Background: the video recorder of a palm-sized quadcopter is a 17 mm wide circuit board lying in the belly of the plastic body. Two of these parts, toward the board's front and rear, hold it down. No tool reaches under the board once it is in.

- Gap between belly floor and board: 1.5 mm.
- The floor is flat over at least 13 mm of width at both places.
- Rails at the board's sides already locate it sideways.
- Chips sit on the board's underside, so as much of it as possible must stay free.
- The owner pushes a memory card into the board's socket, along the board, with up to 10 N.
- Landings shake the 2.5 g board at 50 g, about 1.2 N.
- Yearly need: 100,000.

Sticky foam fixes the board with no screws or bosses and damps the landings, and it needs access only from above. A steel-rule die cuts the strips from sheet.

The thickness is the gap, 1.5 mm. Each strip is 12 mm long across the belly, which stays on the flat of the floor, and only 4 mm wide, so most of the underside is left for chips. Corners of 1 mm radius are less likely to lift than sharp ones.

The card sets the area. Two strips give 94 mm², so 10 N puts at most 10 / 94 = 0.11 MPa of shear on the foam and its adhesive. The landing load of 1.2 N is small beside that. How the bond lasts over many card changes is to be tested.

The model, in CadQuery:

```python
"""Foam tape."""

import cadquery as cq

TAPE_W = 12
TAPE_L = 4
TAPE_T = 1.5
TAPE_R = 1
width = TAPE_W
length = TAPE_L
thick = TAPE_T
radius = TAPE_R

result = (
    cq.Workplane("XY")
    .rect(width, length)
    .extrude(thick)
    .edges("|Z")
    .fillet(radius)
)
```
